This upright stands on the front of a gripper's column and holds two valve boxes 35 mm off it, with air tubes tied down both sides. Depths below the box lid that closes its top: the upper box's plate fills 0 to 270 mm, and its screws' tips stick out behind, 22 mm to each side of the middle. The lower box's plate fills 404 to 588 mm; four M4 tips stick out 9 mm off the middle, left at 501 and 558.5, right at 463 and 537.5. Lugs 30 mm high, also welded to the column, hold a cylinder (856 deep, 95.5 right, 3.5 kN) and a brake (978 deep, 75 left, 7 kN). The handle's drum begins at 1,040 mm. Make 20 a year.

The upper screws' tips leave 40 mm between them, so a 35 mm square tube passes with 2.5 mm on each side, and its depth gives the 35 mm stand-off directly. It is S355 with a 3 mm wall, sawn and welded along the column.

The lower plate's four tips land on the tube itself. Four 6 mm holes in the front wall let them in, which is simpler than cutting screws to length.

At 1,025 mm long, the mast runs 32 mm past the brake lug's lower edge and stops 15 mm short of the drum. The lugs are welded to mast and column together, so the thin wall doesn't carry the cylinders' forces alone.

For the tubes there are tapped M3 holes, three on the right and two on the left. Ties screwed there can be renewed without touching the paint.

The model, in build123d:

```python
"""Mast, from its lower end at z = 0 up to the lid at z = 1025; x runs to the right and y to the back.

MAST_BOTTOM, MAST_TOP, REG_Z, KNOB_Z, GAUGE_Z and TIE_Z are heights above the gripper's turning axis, 285 below the lower end:
1310 less such a height is the depth below the lid.
"""

from collections import namedtuple
from build123d import *

BACK = (0, 1, 0)
SIDES = (-1, 1)
UP = (Align.CENTER, Align.CENTER, Align.MIN)
Tube = namedtuple("Tube", "w h wall r")
MAST_TUBE = Tube(35, 35, 3, 5)
VENT = 6
MAST_BOTTOM = 285
MAST_TOP = 1310
REG_Z = 814
KNOB_Z = 828
GAUGE_Z = 762
REG_SCREW_AT = (9, 19)
BLOCK_SCREW_AT = (9, 10.5)
TIE_Z = (915, 705, 545)
TIE_EYE_AT = 11
TIE_M = 3


def hole(at, along, d, depth):
    with Locations(Plane(at, z_dir=along)):
        Cylinder(d / 2, depth, align=UP, mode=Mode.SUBTRACT)


def tube_section(tube):
    with BuildSketch() as section:
        RectangleRounded(tube.w, tube.h, tube.r)
        RectangleRounded(tube.w - 2 * tube.wall, tube.h - 2 * tube.wall, tube.r - tube.wall, mode=Mode.SUBTRACT)
    return section.sketch


MAST_TIES = [(1, z) for z in TIE_Z] + [(-1, TIE_Z[0]), (-1, TIE_Z[-1])]
REG_PLATE_TAPS = [(side * x, z + side * y - REG_Z) for z, (x, y) in ((KNOB_Z, REG_SCREW_AT), (GAUGE_Z, BLOCK_SCREW_AT)) for side in SIDES]

with BuildPart() as mast:
    extrude(tube_section(MAST_TUBE), amount=MAST_TOP - MAST_BOTTOM)
    for side, z in MAST_TIES:
        hole((side * MAST_TUBE.w / 2, 0, z + TIE_EYE_AT - MAST_BOTTOM), (-side, 0, 0), TIE_M, MAST_TUBE.wall)
    for x, z in REG_PLATE_TAPS:  # room for the screws' tips
        hole((x, -MAST_TUBE.h / 2, REG_Z + z - MAST_BOTTOM), BACK, VENT, MAST_TUBE.wall)

result = mast.part
```
